A cabinet door must stay shut while its switch is ON or padlocked, and this sliding catch holds it by a cross pin in the switch's 6 mm square shaft. From the shaft's axis: the pin, 14 × 2.5 mm, lies level in OFF and upright in ON; the catch's channel is 25.4 mm wide, 4.3 mm deep and reaches from 17 mm below to 14.3 mm above, with a 4.5 mm slit downward and its left side open from 3.7 mm below to 11.8 mm above; a release pin waits 23.5 mm below; a lock pin with a 5.2 mm flat end and a 45° edge, 16.5 mm to the left, moves 3.3 mm rearward, of which a padlock secures 2.4 mm; a spring of 3.1 mm bore presses down from above with 14 to 25 N. At rest the catch passes the level pin and holds the upright one; raised by 3.3 mm it does the reverse, and a door shut in ON must push it aside. Quantity: 20,000 a year.

One window does both jobs. Its upper part is 15.2 mm wide and passes the level pin; its lower part is only 9.2 mm wide.

In ON the upright pin reaches 7 mm above the axis and the window's top edge lies at 4.5 mm, so 2.5 mm of pin is held. Raised by 3.3 mm, the edge clears the pin by 0.8 mm. In OFF the 2.4 mm that a padlock secures brings the window's shoulders 0.7 mm past the level pin's middle, with 2.4 mm of hold at each end.

The back of the top edge is a ramp that ends at 7.6 mm, beyond the pin's tip, so a closing door lifts the catch by itself.

A wing at the left has a 45° ramp, which turns the lock pin's 3.3 mm into 3.3 mm of lift. A 4 mm tail reaches the release pin, and a small peg centres the spring.

A pull on the door bears on a patch about 2.5 mm square. That calls for metal, and die-cast zinc gives window and ramps in one shot.

CAD program (FreeCAD, mm):

```python
"""Door catch. In ON the cross pin stands in front of the upper edge of its window, whose back is a ramp for shutting the door.
A padlock lifts it by its wing, so that the window's shoulders come behind the pin in OFF"""

import math
import FreeCAD as App
import Part
from FreeCAD import Vector

DRAFT = 0.5
PLUNGER_X = -16.5
CROSS_D = 2.5
CROSS_L = 14
THROAT_R = 4.5
CATCH_Z = 2.1
CATCH_T = 4
CATCH_X = 12.5
CATCH_Y = (-17, 11)
CATCH_LIFT = 3.3
CATCH_SPRING_Z = 4.3
PUSH_HEAD = 7.2
RAMP = 45
PUSH_FACE = PUSH_HEAD / 2 - math.tan(math.radians(RAMP))
RELEASE_Y = CATCH_Y[0] - 3.2 - CATCH_LIFT


def drafted(start, end, corners, angle=DRAFT):
    """An outline at height start, extruded up or down to end with draft, so that it narrows on the way."""
    inset = abs(end - start) * math.tan(math.radians(angle))
    return Part.makeLoft([outline(corners, start), outline(corners, end, inset)], True, True)


def span(x0, x1, y0, y1):
    return [(x0, y0), (x1, y0), (x1, y1), (x0, y1)]


def block(x0, x1, y0, y1, z0, z1):
    return Part.makeBox(x1 - x0, y1 - y0, z1 - z0, Vector(x0, y0, z0))


def outline(corners, z, inset=0):
    """A counterclockwise, right-angled polygon of corners (x, y), or (x, y, radius) where they are round.
    Its sides are moved inwards by inset."""
    points = [Vector(c[0], c[1], z) for c in corners]
    ends = []
    for i, corner in enumerate(corners):
        u = (points[i] - points[i - 1]).normalize()
        v = (points[(i + 1) % len(points)] - points[i]).normalize()
        p = points[i] + Vector(-u.y - v.y, u.x + v.x, 0) * inset
        if len(corner) == 3:
            r = corner[2] - inset
            middle = p + (v - u) * (r * (1 - math.sqrt(0.5)))
            ends.append((p - u * r, middle, p + v * r))
        else:
            ends.append((p,))
    edges = []
    for i, end in enumerate(ends):
        if len(end) == 3:
            edges.append(Part.Arc(*end).toShape())
        edges.append(Part.LineSegment(end[-1], ends[(i + 1) % len(ends)][0]).toShape())
    return Part.Wire(edges)


def mirrored(*corners):
    """The corners of a right half, followed by those of the left."""
    return [*corners, *[(-c[0], *c[1:]) for c in reversed(corners)]]


def wedge(x0, x1, *corners):
    """A prism from x0 to x1 on a polygon of corners (y, z)."""
    points = [Vector(x0, y, z) for y, z in corners]
    return Part.Face(Part.makePolygon(points + points[:1])).extrude(Vector(x1 - x0, 0, 0))


(low, high), half = CATCH_Y, CROSS_L / 2 + 0.6
ramp_y = PUSH_FACE - CATCH_T * math.tan(math.radians(RAMP))

catch = drafted(0, CATCH_T, mirrored((2, RELEASE_Y, 0.8), (2, low), (CATCH_X, low, 1), (CATCH_X, high, 1)))
catch = catch.fuse(drafted(0, CATCH_T, span(PLUNGER_X - 3, 0, ramp_y + 0.4, 8))).removeSplitter()
catch = catch.cut(drafted(CATCH_T, 0, mirrored(
    (THROAT_R + 0.1, -half - CATCH_LIFT, 1),
    (THROAT_R + 0.1, -CROSS_D / 2 - 0.4),
    (half, -CROSS_D / 2 - 0.4, 0.5),
    (half, THROAT_R, 0.5),
)))
catch = catch.fuse(block(-1.1, 1.1, high - 1, high + 6, CATCH_SPRING_Z - CATCH_Z - 1, CATCH_SPRING_Z - CATCH_Z + 1))
catch = catch.cut(wedge(-THROAT_R, THROAT_R, (THROAT_R - 1, CATCH_T + 0.5), (THROAT_R - 1, 0), (half, 0)))
catch = catch.cut(wedge(-CATCH_X, -2 * CATCH_X, (PUSH_FACE, CATCH_T), (ramp_y, CATCH_T), (ramp_y, 0)))

result = catch.removeSplitter()
Part.show(result)
```
